A wheel's cable leaves its moving carrier and rises into a free arch. Something must hold the clip where the arch begins; that is this part. It rides with the carrier.

The origin is a guide rod's axis, x outboard, y to the robot's end, z above ground at rest. The carrier offers a pad with its top at z 205, from x -62 to -14 and y -31 to -21, with two M4 threads at (-45, -26) and (-31, -26).

The 8 mm cable runs upright at (0, -25.8). Its P-clip is 10 mm wide, lies against a face at y -31 that looks to +y, and takes a 4 mm screw at x -12, z 238.

Keep clear of a spring 32 across at (-34, 0), a carriage that fills y below -31 up to z 224, and a rail whose face is at y -49. Allow a 50 N tug on the cable, and spray. 80 a year of this hand.

The clip's face lies flush with the back of the pad, above a carriage, so the piece has to climb past the carriage and then reach back over it. That hooked shape would need several settings on a mill; printed in PA12 powder it is one piece.

A foot 6 mm thick takes the two M4 screws. Beside them stands a post of 8 x 9 mm. The foot stays 5.5 mm from the spring, and the post almost 7. From z 232 to 244 a head reaches back to y -42 and out to x 3. It clears the carriage by about 8 mm and the rail by 7, and backs the clip over its full width.

The clip's screw cuts its own thread in a 3.3 mm pilot, 11 mm deep. A 50 N tug acts 27 mm above the foot, so the post sees 1,350 N mm over 96 mm³, or 14 MPa. The foot is weaker: between the post and the nearer screw it is 9 mm wide and 6 thick, or 54 mm³. A tug inboard lifts it there and bends it with 50 N x 30 mm = 1,500 N mm, or 28 MPa. At that screw the 4.5 mm hole leaves only half the width, or 27 mm³. Once the plastic has crept and the screw's head grips less, nearly the whole moment can reach it: up to 56 MPa. PA12 breaks at about 48 MPa, so the stay as drawn can't be trusted with the tug. The foot must be 10 mm thick, on M4 x 20 screws: the hole then leaves 75 mm³ under 50 N x 28 mm = 1,400 N mm, or 19 MPa.

The part in build123d (millimetres):

```python
"""Cable stay."""

import functools
from build123d import *

WHEELBASE = 620
GUIDE_Y = 239
CARRIAGE_H = 40
PAD_T = 10
PAD_TOP = 205
CLIP_Z = 238
CLIP_W = 10
CLIP_SCREW = 12
STAY_SCREWS_X = (-45, -31)
STAY_T = 6
CLEARANCE = {3: 3.4, 4: 4.5, 5: 5.5, 6: 6.6, 8: 9.0}
PILOT = {2.9: 2.3, 4.2: 3.3}  # for tapping screws in PA12
X, Y, Z = Vector(1, 0, 0), Vector(0, 1, 0), Vector(0, 0, 1)
CUT = Mode.SUBTRACT
ON_END = (Align.CENTER, Align.CENTER, Align.MIN)


def across(axis, at):
    """The sketch plane across an axis: (y, z) across x, (x, z) across y, (x, y) across z."""
    return {"x": Plane.YZ.offset(at), "y": Plane.XZ.offset(-at), "z": Plane.XY.offset(at)}[axis]


def outline(corners):
    """A sketch through corners (u, v), or (u, v, radius) where they are rounded."""
    with BuildSketch() as sketch:
        Polygon(*[corner[:2] for corner in corners], align=None)
        for u, v, radius in [corner for corner in corners if len(corner) == 3]:
            fillet(sketch.vertices().sort_by_distance((u, v, 0))[0], radius)
    return sketch.sketch


def prism(axis, start, end, shape, mode=Mode.ADD):
    sketch = outline(shape) if isinstance(shape, list) else shape
    extrude(across(axis, start) * sketch, amount=end - start, dir={"x": X, "y": Y, "z": Z}[axis], mode=mode)


def block(x0, x1, y0, y1, z0, z1, mode=Mode.ADD):
    with Locations(((x0 + x1) / 2, (y0 + y1) / 2, (z0 + z1) / 2)):
        Box(abs(x1 - x0), abs(y1 - y0), abs(z1 - z0), mode=mode)


def seats(way, points):
    return [Plane(point, z_dir=way).location for point in points]


def level(points, z):
    return [(x, y, z) for x, y in points]


def bosses(diameter, length, way, points, mode=Mode.ADD):
    with Locations(*seats(way, points)):
        Cylinder(diameter / 2, length, align=ON_END, mode=mode)


def holes(diameter, depth, way, points):
    bosses(diameter, depth, way, points, CUT)


HALF_BASE = WHEELBASE / 2
PAD_Y = GUIDE_Y + CARRIAGE_H - HALF_BASE
STAY_SCREWS = [(x, PAD_Y + PAD_T / 2) for x in STAY_SCREWS_X]


@functools.cache
def make_cable_stay():
    """Stands on the carrier's pad, and holds the clip where the cable's loop begins."""
    x0, x1, y0, y1, top = STAY_SCREWS_X[1] + 5, -CLIP_SCREW - 6, PAD_Y + 0.5, PAD_Y + PAD_T - 0.5, CLIP_Z + CLIP_W / 2 + 1
    with BuildPart() as stay:
        block(STAY_SCREWS_X[0] - 6, x1, y0, y1, PAD_TOP, PAD_TOP + STAY_T)
        block(x0, x1, y0, y1, PAD_TOP, top)
        prism("z", CLIP_Z - CLIP_W / 2 - 1, top, [(x0, y1), (x1, y1), (x1, PAD_Y), (3, PAD_Y), (3, PAD_Y - 3), (6 - CLIP_SCREW, PAD_Y - 11), (x0, PAD_Y - 11)])
        holes(CLEARANCE[4], STAY_T, Z, level(STAY_SCREWS, PAD_TOP))
        holes(PILOT[4.2], 11, -Y, [(-CLIP_SCREW, PAD_Y, CLIP_Z)])
    return stay.part


result = make_cable_stay()
```
